To know how far it has driven, the robot counts light pulses in each gear unit. Your part interrupts the light. It shares a fixed 1.5 mm pin with a gear that turns four times for each turn of the road wheel, and that gear must drive it. We want 200 counts or more a wheel turn; the sensor's two beams, 0.8 mm apart round the circle, give four counts a tooth.

Levels in mm along the pin: a fixed boss ends at 3.25 and the driving gear's face is at 7.5. In that face is a round socket, 3.4 across and 1.1 deep, with a bar 0.9 wide standing across it. The sensor's slot spans levels 2.7 to 5.7 and radii 6.0 to 8.8. Another gear turns between levels 4.8 and 6.8 and comes within 1.85 of the pin's centre. The fixed boss under it reaches up to level 4.65 and comes within 8.0 of that centre. Gear and disc can drift 0.3 apart. Make 40,000 a year.

200 counts need at least 200 / (4 x 4) = 12.5 teeth. With 15 the disc gives 240, and the pitch at 7 mm radius is 2.9 mm, so beams 0.8 mm apart lie close to a quarter pitch, as two-channel counting wants. Teeth 1.5 mm wide make light and dark about equal.

Black acetal blocks the light and runs on the steel pin; moulding forms disc and hub in one.

The disc has to pass under the neighbouring gear, so it is 0.9 mm thick, from level 3.4 to 4.3. It reaches 7.6 mm radius, well into the slot and 1.2 mm short of its floor. The boss under that gear is nearer: the teeth's corners, at 7.64 mm, pass it with about 0.35 mm to spare. The hub beside that gear is only 3.3 mm thick, which leaves 0.2 mm.

The hub's end is split by a 1 mm slot into two dogs, 1 mm long, that straddle the socket's bar. With the 0.3 mm drift taken up they still drive. Their edges are chamfered to find the bar.

CAD program (CadQuery, mm):

```python
"""Encoder disc. z = 0 is its lower face, at level 3.4; z runs toward the driving gear."""

import cadquery as cq

LEAD_IN = 0.3
GEAR_LEVELS = ((2.1, 4.1, 7.1), (4.8, 6.8, 9.8), (7.5, 9.4, 13.6))  # foot of the wheel, its top, top of the pinion
PIN_D = 1.5
GEAR_PLAY = 0.1
ENCODER_FOOT = 3.4
ENCODER_THICK = 0.9
ENCODER_HUB = 3.3
ENCODER_KEY = 1
ENCODER_SOCKET = 1.1
ENCODER_TEETH = 15  # the sensor's two beams lie a quarter of a pitch apart
ENCODER_TOOTH = 1.5
ENCODER_R = 7.6


def encoder_hub(shoulder):
    """The hub, with the two dogs by which the third gear turns the encoder disc."""
    dogs = ENCODER_SOCKET - 0.1
    return (
        cq.Workplane("XY")
        .circle(ENCODER_HUB / 2)
        .extrude(shoulder + dogs)
        .faces(">Z")
        .workplane(origin=(0, 0, 0))
        .rect(2 * ENCODER_HUB, ENCODER_KEY)
        .cutBlind(-dogs)
        .faces(">Z")
        .edges("|X")
        .chamfer(LEAD_IN)
    )


def make_encoder_disc():
    shoulder = GEAR_LEVELS[2][0] - ENCODER_FOOT
    bore = PIN_D + GEAR_PLAY
    return (
        cq.Workplane("XY")
        .circle(ENCODER_R - 1.7)
        .extrude(ENCODER_THICK)
        .polarArray(ENCODER_R - 1, 0, 360, ENCODER_TEETH)
        .rect(2, ENCODER_TOOTH)
        .extrude(ENCODER_THICK)
        .union(encoder_hub(shoulder))
        .faces("<Z")
        .workplane(origin=(0, 0, 0))
        .cskHole(bore, bore + 2 * LEAD_IN, 90)
    )


result = make_encoder_disc()
```
